- Part of the open floor frame that holds a gas cylinder inside a patio table.
- It runs from front to back between two bars, each 20 mm high, whose facing sides are 492.5 mm apart. All tops lie level, 60 mm above the ground.
- A short spoke from the cylinder's ring meets its side 152 mm behind the front bar.
- The full cylinder weighs 17 kg. While lifting it in, the user may rest it all on this one bar, at mid-length.
- Air and leaked gas must pass freely through the floor.
- Rain, splashes and knocks from the cylinder's steel foot.
- 40,000 a year.

Worst case is the whole cylinder at mid-span: 167 N x 492.5 / 4 = 20.6 N·m, taking the ends as free to turn. A 10 x 20 mm tube with a 1 mm wall, stood on edge, has a section modulus of 266 mm³. That gives 77 MPa, a third of what S235 bears, and leaves room for a cylinder set down hard. Laid flat, the same tube would be only a third as stiff.

On edge it also covers just 10 mm of floor width, so air and gas pass, and its 20 mm height lies flush with the bars at both ends.

The tube is stock section, sawn square to 492.5 mm with no holes. Its ends butt against the bars and are welded, which closes them. Powder coat after welding covers the joints too.

CAD program (FreeCAD, mm):

```python
"""Cross bar."""

import FreeCAD as App
import Part
from FreeCAD import Vector

TUBE_R, TUBE_WALL = 1.2, 1
CABINET = 586
LEG = 52
NUT_HEAD = 0.5
LEG_IN = CABINET / 2 - LEG
BAR_W = 10
BAR_H = 20
FRONT_BAR_Y = -267
REAR_BAR_Y = LEG_IN - NUT_HEAD - BAR_W / 2
CROSS_L = REAR_BAR_Y - FRONT_BAR_Y - BAR_W
length = CROSS_L
w = BAR_W
h = BAR_H
wall = TUBE_WALL

bore = Part.makeBox(
    length, w - 2 * wall, h - 2 * wall,
    Vector(-length / 2, -w / 2 + wall, -h / 2 + wall),
)

bar = Part.makeBox(length, w, h, Vector(-length / 2, -w / 2, -h / 2))
long_edges = [e for e in bar.Edges if e.BoundBox.XLength > length / 2]
result = bar.makeFillet(TUBE_R, long_edges).cut(bore)

Part.show(result)
```
